We need a cover for the service opening in the right wall of a woodworking machine's cabinet. The opening is 316 mm wide and 396 mm high. From its centre, the wall has M5 threads at ±167 mm across and ±207 mm up and down. Users take the cover off by hand to move a belt.

A safety switch sits behind the wall. Its 8 mm plunger, 149 mm toward the operator from the centre and 150 mm below it, must be pressed by the closed cover.

A motor inside needs at least 70 cm² of free air opening here. No opening may be wider than 6 mm, to keep fingers out. The air is full of wood dust. We build 300 a year.

A flat plate does this job. I use 2 mm S235 sheet, laser cut and powder coated; at this number a laser makes the vents without a tool. The plate is 354 × 434 mm, so it overlaps the opening by 19 mm all round and leaves room for the four 5.5 mm screw holes.

The air passes through 21 slots, 6 mm wide and 66 mm long, in seven rows of three. Each gives 388 mm², together about 82 cm². Long slots need far fewer cuts than round holes of the same width.

The outer slots end 123 mm from the centre line. That leaves plain sheet in front of the switch plunger, whose edge is 22 mm further out. The corners are rounded to 8 mm, because the door is handled loose.

CAD program (FreeCAD, mm):

```python
"""Door."""

import FreeCAD as App
import Part
from FreeCAD import Vector

PANEL_T = 2
DOOR_SCREWS = [(i * 167, j * 207) for i in (-1, 1) for j in (-1, 1)]

panel = Part.makeBox(354, 434, PANEL_T, Vector(-354 / 2, -434 / 2, 0))
panel = panel.makeFillet(8, [e for e in panel.Edges if e.BoundBox.ZLength > PANEL_T / 2])

holes = [Part.makeCylinder(5.5 / 2, PANEL_T, Vector(x, y, 0)) for x, y in DOOR_SCREWS]

r = 6 / 2
h = 60 / 2
outline = Part.Wire([
    Part.LineSegment(Vector(-h, -r, 0), Vector(h, -r, 0)).toShape(),
    Part.Arc(Vector(h, -r, 0), Vector(h + r, 0, 0), Vector(h, r, 0)).toShape(),
    Part.LineSegment(Vector(h, r, 0), Vector(-h, r, 0)).toShape(),
    Part.Arc(Vector(-h, r, 0), Vector(-h - r, 0, 0), Vector(-h, -r, 0)).toShape(),
])
slot = Part.Face(outline).extrude(Vector(0, 0, PANEL_T))
slots = [slot.translated(Vector(x, y, 0)) for x in (-90, 0, 90) for y in range(-160, 81, 40)]

result = panel.cut(holes + slots)
Part.show(result)
```
